- Holds a powder spray gun beside a robot's tool flange, square to the flange axis.
- Datum: flange axis and front face; y and z lie in that face.
- Flange: 62 mm spigot, eight M4 threads on a 56 mm circle from 22.5°, one 4 mm pin at (0, 28), standing 3 mm proud.
- Gun: 26 mm wide block, 80 mm long, its rear at y −115, on the line z 20. Two M5 threads, 7.5 mm deep, at y −135 and −180, open toward the flange side.
- Gun mass 0.5 kg, centre of mass at about y −250; allow 5 g.
- The forearm passes close at full wrist bend, so stay slim between flange and gun.
- The wrist bends 135° each way about an axis 100 mm behind the front face. The forearm's cheeks, 58 to 83 mm to each side, stand 56 mm above that axis and rise 0.157 mm per mm toward the elbow. The controller keeps the gun clear of the arm.
- Hoses, 40 mm in a bundle, may come through the flange.
- Powder dust, frequent wiping; 1,500 a year.

Flange and gun can share one flat plate, so this is a single 12 mm piece of C45, laser-cut, with the fits and the bar's relief milled in one set-up and zinc plating against wiping and damp.

A ring 72 mm across goes on the flange. Its 2 mm deep recess fits over the spigot and a reamed hole takes the pin, so the gun comes back to the same place after service. The 44 mm opening lets the hoses through and still leaves metal inside the M4 holes.

From there a bar only 8 mm wide runs past the forearm and widens into a pad for the gun. From y −52 to −90 its rear is milled back 5 mm, which leaves it 7 mm thick. A plain bar, 14 mm wide and 12 mm thick, would not clear the forearm's top at full upward bend: lying square across at 135°, its rear edge would be (98 − 7) × sin 45° = 64.3 mm above the bend axis, where the forearm is 67.6 mm high, and strike by 3.3 mm. The slim bar's edge is (103 − 4) × sin 45° = 70.0 mm up, where the forearm is 67.9 mm high, so it passes by 2.1 mm. The controller must still stop the bend sooner where the flange turns the bar down toward the forearm. At 5 g the moment where the slim part begins, at y −52, is 0.5 × 49 × 0.198 = 4.9 N m. Across the plate that gives 4.9 N m / 65 mm³ = 75 MPa, under a quarter of the 340 MPa at which normalised C45 yields, so the bar can be this slim. Under its own weight the gun sags 0.1 mm by it.

The gun's screws come from the flange side, with their heads in 2 mm counterbores.

The part in CadQuery (millimetres):

```python
"""Gun bracket. Its x and y are the brief's y and z; its z runs forward along the flange axis from the plate's rear face, 2 mm behind the flange's front face."""

import cadquery as cq

LEAD_IN = 0.4
PLAY = 0.04
SPOT_FACE = 2
CLEAR = {3: 3.4, 4: 4.5, 5: 5.5, 6: 6.6, 8: 9, 16: 18}
BORE = 50
SPIGOT_D, TOOL_PIN = 62, (0, 28)
BRACKET_T, BRACKET_BAR, BRACKET_RECESS = 12, 8, 2
BAR_RELIEF = [(-90, -1), (-90, 5), (-52, 5), (-52, -1)]  # in (x, z): the bar's rear is milled back to pass the forearm at full bend
GUN_Y = -115
GUN_Z = 20
GUN_BLOCK = 80
GUN_W = 26
GUN_SCREWS = (20, 65)

GUN_HOLES = [(GUN_Y - s, GUN_Z) for s in GUN_SCREWS]


def gun_bracket_blank():
    """A ring on the flange, a slim bar that runs past the forearm, and a pad for the gun."""
    half, low, high, tip = BRACKET_BAR / 2, GUN_Z - GUN_W / 2, GUN_Z + GUN_W / 2, GUN_Y - GUN_BLOCK
    # (x, y, corner radius)
    corners = [
        (0, 3 * half, 0),
        (-52, half, 20),
        (-90, half, 12),
        (GUN_Y, GUN_Z, 4),
        (GUN_Y, high, 3),
        (tip, high, 3),
        (tip, low, 3),
        (GUN_Y - 16, low, 12),
        (-96, -half, 20),
        (-52, -half, 20),
        (0, -3 * half, 0),
    ]
    bar = cq.Workplane("XY").polyline([(x, y) for x, y, _ in corners]).close().extrude(BRACKET_T)
    for x, y, radius in corners:
        if radius:
            bar = bar.edges(cq.selectors.NearestToPointSelector((x, y, BRACKET_T / 2))).fillet(radius)
    ring = cq.Workplane("XY").circle(SPIGOT_D / 2 + 5).extrude(BRACKET_T)
    bore = cq.Workplane("XY").circle(BORE / 2 - 3).extrude(BRACKET_T)
    return ring.union(bar).cut(bore)


# flange spigot, with a lead-in
seat_r = (SPIGOT_D + PLAY) / 2
spigot = (
    cq.Workplane("XZ")
    .polyline([(0, 0), (seat_r + LEAD_IN, 0), (seat_r, LEAD_IN), (seat_r, BRACKET_RECESS), (0, BRACKET_RECESS)])
    .close()
    .revolve(360, (0, 0), (0, 1))
)

# tool screws, tool pin, gun screws and their counterbores
tool_screws = cq.Workplane("XY").polarArray(28, 22.5, 360, 8).circle(CLEAR[4] / 2).extrude(BRACKET_T)
tool_pin = cq.Workplane("XY").center(*TOOL_PIN).circle(4 / 2).extrude(BRACKET_T)
gun_screws = cq.Workplane("XY").pushPoints(GUN_HOLES).circle(CLEAR[5] / 2).extrude(BRACKET_T)
counterbores = cq.Workplane("XY").pushPoints(GUN_HOLES).circle(11 / 2).extrude(SPOT_FACE)

relief = (
    cq.Workplane("XZ")
    .polyline(BAR_RELIEF)
    .close()
    .extrude(BRACKET_BAR, both=True)
    .faces(">Z")
    .edges("|Y")
    .fillet(2)
)

result = (
    gun_bracket_blank()
    .cut(spigot)
    .cut(tool_screws)
    .cut(tool_pin)
    .cut(gun_screws)
    .cut(counterbores)
    .cut(relief)
)
```
